Please design the rolling element for a tapered roller bearing; we need a million a year, twenty per bearing.

It rolls between an inner raceway of 11° half angle and an outer one of 14°. Both cones share an apex on the bearing's axis, 150.85 mm along the inner raceway from the rib that stops the large end. That rib is 1.85 mm high, and its face leans 0.2° toward the roller from square to the raceway. A second rib, 12.9 mm further on, must not touch the small end in use. The raceway is ground from 1.15 to 11.95 mm from the first rib. A cage pocket 13.0 mm long guides the sides.

The worst roller carries 12.9 kN across its line and 675 N against the large-end rib, where it slides in oil. Slight shaft tilt must not overload the ends of the line. Rollers in one bearing must share load evenly.

The two raceways fix the cone: half of 14° - 11° is 1.5°, and 2 × 150.85 × tan 1.5° gives 7.9 mm at the large end. A length of 12.7 mm leaves 0.2 mm to the second rib.

At a million a year the blank is cold headed from 16MnCr5 wire, then carburized for a hard rolling surface. Heading suits the 0.7 mm edge radii and leaves a 4 mm recess in the large end. Only side and dome are ground, so only they carry grinding stock. Sorting into lots of 0.002 mm evens out the load.

The side is straight for 6.7 mm and falls away on R120 over the last 3 mm at each end, so tilt does not load an edge. The large end is a dome, also R120. Against the leaning rib it touches 120 × tan 1.3° = 2.7 mm from the axis, clear of both recess and edge radius, and oil can wedge in around the contact.

The part in OpenSCAD (millimetres):

```openscad
// Roller. Stands on its large end. stock lies on the faces that are ground: the side and the dome.

$fn = 96;

race_angle = 11;
cup_angle = 14;
roller_d = 7.9; // the rollers of one cone come from one sorted lot, and lie within 0.002 of each other
roller_l = 12.7; // gives the static rating
roller_edge = 0.7;
crown_l = 3; // the side falls away toward both ends, so that no edge carries load
crown_r = 120;
dome_r = 120; // of the large end
recess_d = 4; // in the large end
recess_floor_d = 3;
recess_depth = 0.3;
roller_angle = (cup_angle - race_angle) / 2;
taper = tan(roller_angle);

// The radius of a roller's cone, z from its large end.
function roller_r(z) = roller_d / 2 - z * taper;

function unit(v) = v / norm(v);

// The centre of the arc that leaves the side at start and runs to end.
function crown_centre(start, end) =
    let (inward = unit([-side.y, side.x]), chord = end - start)
    start + inward * (chord * chord) / (2 * chord * inward);

// The points of an arc about centre, without its start.
function arc(centre, start, end, steps = $fn / 4) =
    let (
        r = norm(start - centre),
        a = atan2(start.y - centre.y, start.x - centre.x),
        b = atan2(end.y - centre.y, end.x - centre.x)
    )
    [for (i = [1 : steps])
        let (t = a + (b - a) * i / steps)
        centre + r * [cos(t), sin(t)]];

stock = 0;

function dome(r) = [r, r ^ 2 / (2 * dome_r) - stock];

drop = crown_l ^ 2 / (2 * crown_r);
mouth = dome(recess_d / 2);
large = dome(roller_d / 2 - drop + stock);
small = [roller_r(roller_l) - drop + stock, roller_l];
low = [roller_r(crown_l) + stock, crown_l];
high = [roller_r(roller_l - crown_l) + stock, roller_l - crown_l];
side = high - low;
edge_r = roller_edge + 2 * stock;

// rounding of the small end, between the crown and the flat
small_crown = crown_centre(high, small);
small_z = roller_l - edge_r;
small_reach = norm(high - small_crown) - edge_r;
small_centre = [small_crown.x + sqrt(small_reach ^ 2 - (small_z - small_crown.y) ^ 2), small_z];
small_side = small_centre + unit(small_centre - small_crown) * edge_r;
small_end = [small_centre.x, roller_l];

// rounding of the large end, between the crown and the dome
large_crown = crown_centre(low, large);
dome_centre = [0, dome_r - stock];
large_reach = norm(low - large_crown) - edge_r;
span = dome_centre - large_crown;
along = (large_reach ^ 2 - (dome_r - edge_r) ^ 2 + span * span) / (2 * norm(span));
across = sqrt(large_reach ^ 2 - along ^ 2);
direction = unit(span);
large_centre = large_crown + direction * along + [direction.y, -direction.x] * across;
large_side = large_centre + unit(large_centre - large_crown) * edge_r;
large_end = large_centre + unit(large_centre - dome_centre) * edge_r;

module roller() {
    rotate_extrude()
        polygon(concat(
            [high],
            arc(small_crown, high, small_side),
            arc(small_centre, small_side, small_end),
            [
                [0, roller_l],
                [0, recess_depth],
                [recess_floor_d / 2, recess_depth],
                mouth
            ],
            arc(dome_centre, mouth, large_end),
            arc(large_centre, large_end, large_side),
            arc(large_crown, large_side, low)
        ));
}

roller();
```
